This part divides a wet working chamber from the electronics above it, and carries both the controller and the chamber's light.

- Datum: its underside, the middle of the cabinet, the front plane.
- It hangs between two side walls 306.7 mm apart. M3 screws come through them at depths 30 and 110, 11 above the datum.
- Room: depth 1.5 to 135, 65 above; tubes run 8 below.
- Controller, above: 200 x 80 board with 3.2 holes at widths -95, 0 and 95, depths 45 and 115. It needs 8 mm of air beneath.
- Light board, below: 260 x 18, holes at widths -105, 0 and 105, depth 24. Its lead must pass up near width 122, depth 62.
- Load: under 0.5 kg. Solvent vapour and splashes from below.
- 150 a year.

A plain tray does both jobs: a closed floor against splashes, and two sides to hang it by. It is laser-cut from 1.21 mm 5052 aluminium, folded and anodised.

The flanges, 18 mm high, turn upward. The underside stays flat for the light and easy to wipe, and the flanges stiffen the edges at the walls. Clinch nuts in them take the M3 screws from outside, so nobody has to hold a nut between the board and the wall.

The sheet runs from depth 3 to 134, which leaves 1 to 1.5 mm at the front panel and the wall behind. Sideways, a tray as wide as the 306.7 mm gap has no play, and binds if the folds come out even 0.3 mm over. So this one is 306.2 mm wide over the flanges, and its 0.5 mm of play lets it slide in from the front; the screws then draw the thin walls up to it.

All nine board holes are 4.2 mm, for pressed-in standoffs, so no screw end passes through the floor. The only other opening in the floor is a 16 mm hole with a grommet for the light's lead. It lies beyond the end of the controller, so a splash through it doesn't land on the board.

The part in build123d (millimetres):

```python
"""Ceiling."""

import math
from build123d import *

PANEL_T = 1.21
FRAME_T = 1.52
CLINCH_HOLE = {3: 4.2, 4: 5.4}
FLANGE, FLANGE_HOLE = 18, 11  # inner flanges, from the outer face
WIDTH = 340
POST = 12.7
PANEL_X = WIDTH / 2 - FRAME_T  # outer face of a side panel
POST_X = PANEL_X - PANEL_T - POST / 2
CHEEK_X = POST_X - POST / 2 - PANEL_T  # inner face of a cheek
WALL_Y = 135
GROMMET_HOLE = 16
CEILING_W = 2 * CHEEK_X - 0.52  # over the flanges, with play to slide in between the cheeks
CEILING_YS = (3, WALL_Y - 1)
CEILING_SCREW_YS = (30, 110)
CEILING_GROMMET = (122, 62)
BOARD_Y = 80
BOARD_HOLES = [(x, y) for x in (-95, 0, 95) for y in (-35, 35)]
LIGHT_Y = 24
LIGHT_HOLE_XS = (-105, 0, 105)
UP = (0, 0, 1)
DOWN = (0, 0, -1)
RIGHT = (1, 0, 0)
BACK = (0, 1, 0)
HANGING = (Align.CENTER, Align.CENTER, Align.MAX)


def spot(point, out=UP, along=None):
    """A place whose z axis points along out."""
    return Location(Plane(point, x_dir=along or (BACK if out[0] else RIGHT), z_dir=out))


def holes(points, out, d, depth, tip=False, lead=0.0):
    """Holes in a face that looks along out; tip leaves the drill's point, lead is a chamfer at the mouth."""
    with Locations(*[spot(p, out) for p in points]):
        Cylinder(d / 2, depth, align=HANGING, mode=Mode.SUBTRACT)
        if lead:
            Cone(d / 2, d / 2 + lead, lead, align=HANGING, mode=Mode.SUBTRACT)
        if tip:
            with Locations((0, 0, -depth)):
                Cone(0, d / 2, 0.3 * d, align=HANGING, mode=Mode.SUBTRACT)


def bent(plane, corners, t, r):
    """The section of a bent sheet, from the corners of its middle line."""
    with BuildSketch(plane) as section:
        with BuildLine():
            FilletPolyline(*corners, radius=r + t / 2)
        trace(line_width=t)
    return section.sketch


def bend_across_x(corners, ys, t, r):
    """A bent sheet with corners (x, z), between two y."""
    extrude(bent(Plane.XZ.offset(-ys[0]), corners, t, r), amount=ys[1] - ys[0], dir=BACK)


def channel(width, t, leg):
    """Corners of a U whose web lies on 0; a negative leg points the other way from the web's other face."""
    half, web = (width - t) / 2, math.copysign(t / 2, leg)
    return [(-half, leg), (-half, web), (half, web), (half, leg)]


with BuildPart() as ceiling:
    bend_across_x(channel(CEILING_W, PANEL_T, FLANGE), CEILING_YS, PANEL_T, 1.5)
    holes([(CHEEK_X, y, FLANGE_HOLE) for y in CEILING_SCREW_YS], RIGHT, CLINCH_HOLE[3], 2 * CHEEK_X)
    holes([(x, BOARD_Y + y, 0) for x, y in BOARD_HOLES] + [(x, LIGHT_Y, 0) for x in LIGHT_HOLE_XS], DOWN, CLINCH_HOLE[3], PANEL_T)
    holes([(*CEILING_GROMMET, 0)], DOWN, GROMMET_HOLE, PANEL_T)

result = ceiling.part
```
